- Seat for one rider of up to 150 kg (1,470 N) in a hospital wheelchair.
- Datum: the top of the steel seat plate, on the seat's turning axis; x rearward.
- The plate carries the whole cushion. It has windows of up to 66 × 84 mm.
- Eight screw heads, 8 mm across and 3.5 mm high, stand on it at x -150, y ±36; x -72, y ±164; x 86, y ±164; x 164, y ±110.
- A thin moulded cover surrounds the plate. Inside, it is about 380 mm long, from x -193 to 187, and 380 mm wide. Its rim is 17 mm above the datum at the middle and rear, and falls below it at the front. It must not carry the rider.
- The backrest's pad starts about 45 mm above the plate.
- Surface wiped daily; spills are common.
- The cushion lifts out without tools.
- 500 a year.

Spills and wiping rule out a sewn cover, whose seams would soak. Self-skinning polyurethane foam makes pad and closed skin in one pour, in a shut mould that parts along the cover's rim.

The foam is about 38 mm thick in the middle, to bridge the plate's windows. The sides rise by nearly 20 mm to keep the rider centred, and the front edge falls away under the thighs.

The underside is a plug that drops inside the rim and rests on the plate. This locates the cushion, so it is simply laid in and lifts out by hand. The overhanging edge stays 1 mm above the rim only while the seat is empty. The foam beside the rim is 17 mm deep, so a squash of 6% closes the gap, and a rider squashes the foam of a seat far more. The overhang is about 8% of the cushion's area, so under an even load the cover would carry some 120 N of the 1,470 N, which it must not. Before the mould is made, the cushion's sides above the rim must be drawn in by 3 to 5 mm, flush with the cover's inside, so that no foam lies over the cover. As the overhang also sheds spills, the plug must then be widened by 3 to 6 mm to touch the cover lightly all round, and at the front reach 3 mm below its rim; otherwise spills would run down between them. Eight pockets, 10 mm across and 4 mm deep, clear the screw heads.

CAD program (build123d, mm):

```python
"""Seat cushion. x points to the rear and z up; the brief's datum lies at x -190, z 451. The pan is the moulded cover."""

import math
from functools import cache
from build123d import *

SIDES = (-1, 1)  # left, right
SEAT_PLAN = [(-386, 0), (-386, 78), (-368, 160), (-288, 196), (-160, 192), (-60, 178), (-8, 170), (-6, 110), (2, 0)]  # half, from the front
PAN_RIM = [(-420, 436), (-388, 449), (-360, 458), (-290, 467), (-200, 468), (40, 468)]  # x, z
BOWL_X = -160
CUSHION_TOP, CUSHION_GAP = 489, 1  # with nobody on it, the cushion lies on steel alone, clear of the pan's rim
SEAT_Z, SEAT_T, SEAT_SCREWS = 448, 3, [(x, s * y) for x, y in ((-340, 36), (-262, 164), (-104, 164), (-26, 110)) for s in SIDES]


def around(half):
    """A closed outline from its right half, anticlockwise."""
    return [(u, -v) for u, v in half] + half[-2:0:-1]


def spans(a, b, c, d):
    """The Bezier points of the smooth span that the control points b and c guide."""
    return [(a + b * 4 + c) / 6, (b * 2 + c) / 3, (b + c * 2) / 3, (b + c * 4 + d) / 6]


def skin(rings, wall=0, up=(0, 0, 1), level=False):
    """A smooth solid guided by rings of control points; the first ring is its flat mouth, the last its flat crown. With a wall: the room inside, which may run level into its crown."""
    rings, up = [[Vector(p) for p in ring] for ring in rings], Vector(up)
    last, count = len(rings) - 1, len(rings[0])
    sense = math.copysign(1, (rings[0][0] - rings[0][count // 2]).cross(rings[0][count // 4] - rings[0][count // 2]).dot(up))

    def outward(k, i):
        here = rings[k][i]
        along = (rings[k][(i + 1) % count] - here).normalized() + (here - rings[k][i - 1]).normalized()
        way = along.cross(rings[min(k + 1, last)][i] - rings[max(k - 1, 0)][i]).normalized() * sense
        if level and k == last - 1:
            return way + up * (1 - way.dot(up))
        return up if k == last else way + up * (0.5 - way.dot(up)) if k == 0 else way

    net = [[p - outward(k, i) * wall for i, p in enumerate(ring)] for k, ring in enumerate(rings)]
    net = [[a * 2 - b for a, b in zip(net[0], net[1])], *net, [a * 2 - b for a, b in zip(net[-1], net[-2])]]
    curves = [[spans(*(ring[(i + j) % count] for j in range(4))) for i in range(count)] for ring in net]
    faces = [Face.make_bezier_surface([spans(*column) for column in zip(*(curves[k + j][i] for j in range(4)))]) for k in range(last) for i in range(count)]
    lids = [Face(Wire([Edge.make_bezier(*span) for span in curves[k]])) for k in (1, -2)]
    return Solid(Shell(faces + lids)).fix()


def post(at, d, length, way=(0, 0, 1), draft=1):
    """A boss, or the pin that cores one: d across at its tip at, and growing by the draft along way."""
    plane = Plane(at, z_dir=way)
    return Solid.make_cone(d / 2, d / 2 + length * math.tan(math.radians(draft)), length, plane) if draft else Solid.make_cylinder(d / 2, length, plane)


def seat_ring(size, height):
    """The seat's plan, scaled about the middle of its bowl; height(x, y) gives each point's z."""
    return [(BOWL_X + (x - BOWL_X) * size, y * size, height(x, y)) for x, y in around(SEAT_PLAN)]


@cache
def over_rim(gap=0):
    """All that lies above the pan's rim."""
    with BuildPart() as part:
        with BuildSketch(Plane.XZ.shift_origin((0, 0, gap))):
            with BuildLine():
                Spline(PAN_RIM)
                Polyline(PAN_RIM[-1], (PAN_RIM[-1][0], 560), (PAN_RIM[0][0], 560), PAN_RIM[0])
            make_face()
        extrude(amount=260, both=True)
    return part.part


@cache
def cushion_form():
    def crest(x, y):
        return CUSHION_TOP + 3 + (8 + 15 * math.exp(-((x + 200) / 130) ** 2)) * (y / 195) ** 2 - 8 * max(0, (-250 - x) / 140) ** 2

    rings = [seat_ring(1.018, lambda x, y: 425), seat_ring(1.012, lambda x, y: crest(x, y) - 36), seat_ring(1.006, lambda x, y: crest(x, y) - 16), seat_ring(0.94, crest),
             seat_ring(0.78, lambda x, y: crest(x, y) * 0.8 + 0.2 * (CUSHION_TOP + 10)), seat_ring(0.55, lambda x, y: crest(x, y) * 0.3 + 0.7 * CUSHION_TOP),
             seat_ring(0.3, lambda x, y: CUSHION_TOP), seat_ring(0.15, lambda x, y: CUSHION_TOP)]
    return skin(rings)


@cache
def cushion_plug():
    """The cushion's underside, which sits inside the pan's rim on the seat plate, and clears the screws' heads"""
    plug = skin([seat_ring(0.97, lambda x, y: 471), seat_ring(0.962, lambda x, y: SEAT_Z + SEAT_T)], up=(0, 0, -1))
    return plug - [post((x, y, SEAT_Z + SEAT_T + 4), 10, 5, (0, 0, -1), 5) for x, y in SEAT_SCREWS]


with BuildPart() as part:
    add(cushion_form())
    add(over_rim(CUSHION_GAP), mode=Mode.INTERSECT)
    add(cushion_plug())

result = part.part
```
